A screwdriver bit is held in its sleeve by one 1.5 mm steel ball; this sliding part locks the ball and frees it when pulled forward by fingers. From a shoulder on the sleeve, forward positive: the sleeve is 7 mm across behind the shoulder and 6.2 mm ahead of it, and the shoulder's edge has a 0.2 mm chamfer. The ball sits at +1.5, its top 3.1 mm from the axis when locked, and must rise 0.4 mm to release the bit. A flange on the sleeve ends at -4, and a fixed ring begins at +10. Between that ring and this part works a spring of 7.4 mm outside diameter, 12 mm free length and 0.63 N/mm. The return force should be 3 to 5 N. When assembled, everything runs inside a 9.5 mm bore at 1,000 rpm. We need 300 a year.

The ball presses on a small spot, so the ring is turned from stainless 420 and hardened.

Three bores do the work. In the middle a rib of 6.32 mm bore, 3 mm long, covers the ball with 0.06 mm to spare and locks it. Its rear edge has a 0.2 mm chamfer, which rests on the chamfer of the sleeve's shoulder and fixes the locked position, 0.06 mm behind the drawn one. Behind it a 7.15 mm skirt runs over the larger part of the sleeve. Pulled 3 mm forward, the skirt comes over the ball and gives it 0.47 mm to rise, more than the 0.4 mm needed.

In front a 7.6 mm pocket houses the spring. From the rib to the fixed ring it has 7.06 mm, so it pushes with 4.94 x 0.63 = 3.1 N locked and 5 N open. The length of 10.5 mm makes the ring's front edge stop on the fixed ring after 3.06 mm. At 8.8 mm outside it clears the bore by 0.35 mm.

CAD program (build123d, mm):

```python
"""Latch ring. Its rib holds the ball in the bit's groove; pulled forward, its rear skirt lets the ball rise.

z = 0 is the ring's rear end, drawn 3.5 mm behind the sleeve's shoulder; +z points forward.
"""

import math
from build123d import *

DRIVE_PIN_X = 120
SHAFT_BOSS_L = 4
SLEEVE_X = DRIVE_PIN_X + SHAFT_BOSS_L / 2
SLEEVE_D = 6.2
SLEEVE_SHOULDER_D = 7
SLEEVE_SHOULDER = 16
LATCH_D, LATCH_SKIRT, LATCH_RIB, LATCH_L, LATCH_TRAVEL = 8.8, 3.5, 3, 10.5, 3
LATCH_X = SLEEVE_X + SLEEVE_SHOULDER - LATCH_SKIRT
LOCK_RING_X = LATCH_X + LATCH_L + LATCH_TRAVEL
LATCH_SPRING = {"wire": 0.5, "outer": 7.4, "active_coils": 3, "free_length": 12, "fitted_length": LOCK_RING_X - LATCH_X - LATCH_SKIRT - LATCH_RIB}  # 3 to 5 N


def stepped(steps, edge, inside=False, start=0):
    """The (diameter, z) corners of a stepped shaft or bore, with its outer edges chamfered."""
    way, points = (1 if inside else -1), []
    for k, (d, end) in enumerate(steps):
        rises = [way * (steps[n][0] - d) / 2 if 0 <= n < len(steps) else math.inf for n in (k - 1, k + 1)]
        rear, front = (min(edge, rise / 2) if rise > 0.15 else 0 for rise in rises)
        points += [(d + 2 * way * rear, start), (d, start + rear)] if rear else [(d, start)]
        points += [(d, end - front), (d + 2 * way * front, end)] if front else [(d, end)]
        start = end
    return points


def half_section(outside, inside=None):
    """The sketch that is revolved about z; without a bore it is solid."""
    inside = inside or [(0, outside[0][1]), (0, outside[-1][1])]
    with BuildSketch(Plane.XZ) as sketch:
        Polygon(*[(d / 2, z) for d, z in outside + inside[::-1]], align=None)
    return sketch.sketch


LATCH_OUTSIDE = [(LATCH_D, LATCH_L)]
LATCH_INSIDE = [(SLEEVE_SHOULDER_D + 0.15, LATCH_SKIRT), (SLEEVE_D + 0.12, LATCH_SKIRT + LATCH_RIB), (LATCH_SPRING["outer"] + 0.2, LATCH_L)]
SMALL_EDGE = 0.2

with BuildPart() as ring:
    revolve(half_section(stepped(LATCH_OUTSIDE, SMALL_EDGE), stepped(LATCH_INSIDE, SMALL_EDGE, inside=True)), Axis.Z)

result = ring.part
```
